Design the arm that joins one motor to the body of a racing quadcopter. Measure along its centreline from the frame's centre.

The motor axis is at 115 mm. Motors have M3 holes on 16 or 19 mm circles, and a shaft clip 6 mm across sticks out below. Two plates grip the arm out to 40.5 mm, with M3 screws at 7.9 and 35.7 mm. Above the root are board screws on 30.5 mm (M3) and 20 mm (M2) squares about the centre, which need a key from below. The four arms lie 42° either side of the cross axis and meet at the centre.

Thrust is 17 N upward, with 0.5 mm of lift allowed. Limit the mass to 14 g. A one-corner crash landing gives 66 N. Teams want a single spare. We make 1,200 a year, and the shop has no carbon-fibre sheet.

One spare for four corners suggests a flat part that can be turned over. I rout it from 5 mm carbon-fibre laminate, bought in as sheet and cut with fibres running along and across the arm, and taper the shank from 12 mm at the root to about 10 mm at the neck, where bending is smaller.

At the outer screw hole, 17 N x 79.3 mm on 8.2 x 5 mm of section gives 39 MPa; the 66 N landing raises that to 153 MPa. Carbon laminate bears 400 MPa or more, so the arm survives. It lifts about 0.4 mm at 55 GPa, within the 0.5 mm allowed, and weighs about 12 g. Phenolic laminate of the same outline would break in the landing, as it bears about 100 MPa, and lift about 2.6 mm at 8 GPa. Phenolic sheet 9 mm thick would meet the lift but weigh about 19 g. Carbon dust conducts and harms the lungs, so the arms are routed wet or under extraction.

The root is a right-angled point that bears on its neighbours after a side blow. Four radial slots take both motor circles, and a 6.4 mm hole clears the shaft clip. Two holes, slightly off the centreline, admit the key.

The model, in build123d:

```python
"""Arm. One shape for all four places: two are turned over."""

import math
from build123d import *

WHEELBASE = 230
MOTOR_AT = WHEELBASE / 2
ARM_ANGLE = 42  # from the cross axis: a wide X
ARM_T = 5  # carbon-fibre sheet, fibres along and across the arm
ARM_SCREWS_AT = (7.9, 35.7)  # from the centre, along each arm
M2_CLEAR = 2.2
M3_CLEAR = 3.2
BOARD_PATTERNS = ((30.5, M3_CLEAR), (20, M2_CLEAR))  # FPV stack standards: 30.5 x 30.5 M3 and 20 x 20 M2
ROOT_W, NECK_W, POINT_R, SHOULDER_R = 12, 10.2, 1, 2
ROOT_GAP = 0.1  # between neighbouring roots
MOTOR_PCD = (16, 19)  # M3 motor patterns 16 and 19
SHAFT_HOLE_D = 6.4
NECK_AT, NECK_R = -17.5, 20
PAD_CORNERS = [(-7, 10.6, 3), (0, 9, 15), (7.3, 10.6, 6), (28.5, 0, 5.5)]  # along, across, radius
TIP_WINDOW = [(10.7, 3.2, 1.4), (20, 0, 1.4)]
SLOPE = math.tan(math.radians(ARM_ANGLE))


def turned(x, y, angle=ARM_ANGLE):
    """A point along and across an arm, in the frame's plan."""
    c, s = math.cos(math.radians(angle)), math.sin(math.radians(angle))
    return x * c - y * s, x * s + y * c


def rear_too(corners):
    """Corners at +y and their mirror image."""
    return corners + [(x, -y, r) for x, y, r in reversed(corners) if y]


def outline(corners):
    """A sketch through corners (x, y, radius)."""
    area = sum(a[0] * b[1] - b[0] * a[1] for a, b in zip(corners, corners[1:] + corners[:1]))
    with BuildSketch(mode=Mode.PRIVATE) as sketch:
        Polygon(*[(x, y) for x, y, _ in (corners if area > 0 else corners[::-1])], align=None)
        for x, y, r in corners:
            if r:
                fillet(sketch.vertices().sort_by_distance((x, y, 0))[0], r)
    return sketch.sketch


def motor_slots(width, angles):
    """Radial slots about the motor axis."""
    with BuildSketch(mode=Mode.PRIVATE) as sketch:
        for angle in angles:
            with Locations(turned(sum(MOTOR_PCD) / 4, 0, angle)):
                SlotCenterToCenter((MOTOR_PCD[1] - MOTOR_PCD[0]) / 2, width, rotation=angle)
    return sketch.sketch


def arm_outline():
    """About the motor axis. The root is a right angle that comes to bear on a neighbour after a side blow"""
    x, y = turned(ROOT_GAP / 2, ROOT_GAP / 2, -ARM_ANGLE)
    x, half = x - MOTOR_AT, ROOT_W / 2
    root = [(x + (half + y) / SLOPE, -half, SHOULDER_R), (x, y, POINT_R), (x + (half - y) * SLOPE, half, SHOULDER_R)]
    return outline(root + rear_too([(NECK_AT, NECK_W / 2, NECK_R), *PAD_CORNERS]))


with BuildPart() as arm:
    with BuildSketch():
        with Locations((MOTOR_AT, 0)):
            add(arm_outline())
            Circle(SHAFT_HOLE_D / 2, mode=Mode.SUBTRACT)
            add(motor_slots(M3_CLEAR, (45, 135, 225, 315)), mode=Mode.SUBTRACT)
            add(outline(rear_too(TIP_WINDOW)), mode=Mode.SUBTRACT)
    extrude(amount=ARM_T)
    with Locations(*[(at, 0, ARM_T) for at in ARM_SCREWS_AT]):
        Hole(M3_CLEAR / 2)
    for pitch, d in BOARD_PATTERNS:  # a key reaches the heads of the board screws through the root
        with Locations((*turned(pitch / 2, pitch / 2, -ARM_ANGLE), ARM_T)):
            Hole(d / 2)

result = arm.part
```
